Behind the cut line of a glass table, twelve planks, 263 mm wide and 100 mm high, end short of a drive shaft, and felt and glass must be carried on over it; 360 of these pieces are needed a year. Most planks are hollow, with 4 mm walls and air at 3 kPa inside, which must not escape from the end. Measured from the plank's end, a suction strip comes as near as 183 mm, and bearing blocks stand between 10 and 70 mm, up to 17 mm below the plank's top. The carried surface must be level with that top, and the glass presses with 0.6 kPa.

One bent sheet can do both jobs. Its upright leg, 263 × 100, closes the plank's end, and its lip carries the felt forward. The air pushes with only 0.003 × 263 × 100 = 79 N, so glue on the plank's walls holds it, without screws in the way of the blocks.

The lip is 178 long. That leaves 5 mm to the suction strip at its nearest. The material is 3 mm aluminium, cut by laser and bent once. Under the glass the lip's tip sinks 0.0006 × 178⁴ / (8 × 70,000 × 2.25) = 0.5 mm by its own bending, and up to 0.3 more as the upright leg gives; its underside stays nearly 14 above the bearing blocks.

The bend has a price. Its outer radius of 6 leaves a wedge in front of the plank's top wall, 0.3 mm wide at the wall's inner edge. The glue has to fill it to keep the air in, and the felt then covers it.

CAD program (CadQuery, mm):

```python
"""Lip cap.

The plank's end is at y = 0, and the lip points to -y; z = 0 is the floor, 916 below the plank's top.
"""

import cadquery as cq

FELT_Z = 920  # working height
FELT_T = 4
DECK_TOP = FELT_Z - FELT_T
PLANK_PITCH = 265
PLANK_H = 100
PLANK_PLAY = 1  # on each side of a plank, for the extrusion's tolerance
PLANK_W = PLANK_PITCH - 2 * PLANK_PLAY
DECK_Z = DECK_TOP - PLANK_H
LIP_T = 3
REAR_LIPS = (178, 80)  # the first is this part's, over the drive shaft; the second is for the cap at the planks' other end

lip = REAR_LIPS[0]
r = LIP_T  # the inner radius

cap = (
    cq.Workplane("YZ")
    .moveTo(0, DECK_Z)
    .lineTo(0, DECK_TOP - LIP_T - r)
    .tangentArcPoint((-LIP_T - r, DECK_TOP), relative=False)
    .lineTo(-lip, DECK_TOP)
    .lineTo(-lip, DECK_TOP - LIP_T)
    .lineTo(-LIP_T - r, DECK_TOP - LIP_T)
    .tangentArcPoint((-LIP_T, DECK_TOP - LIP_T - r), relative=False)
    .lineTo(-LIP_T, DECK_Z)
    .close()
    .extrude(PLANK_W / 2, both=True)
)

result = cap
```
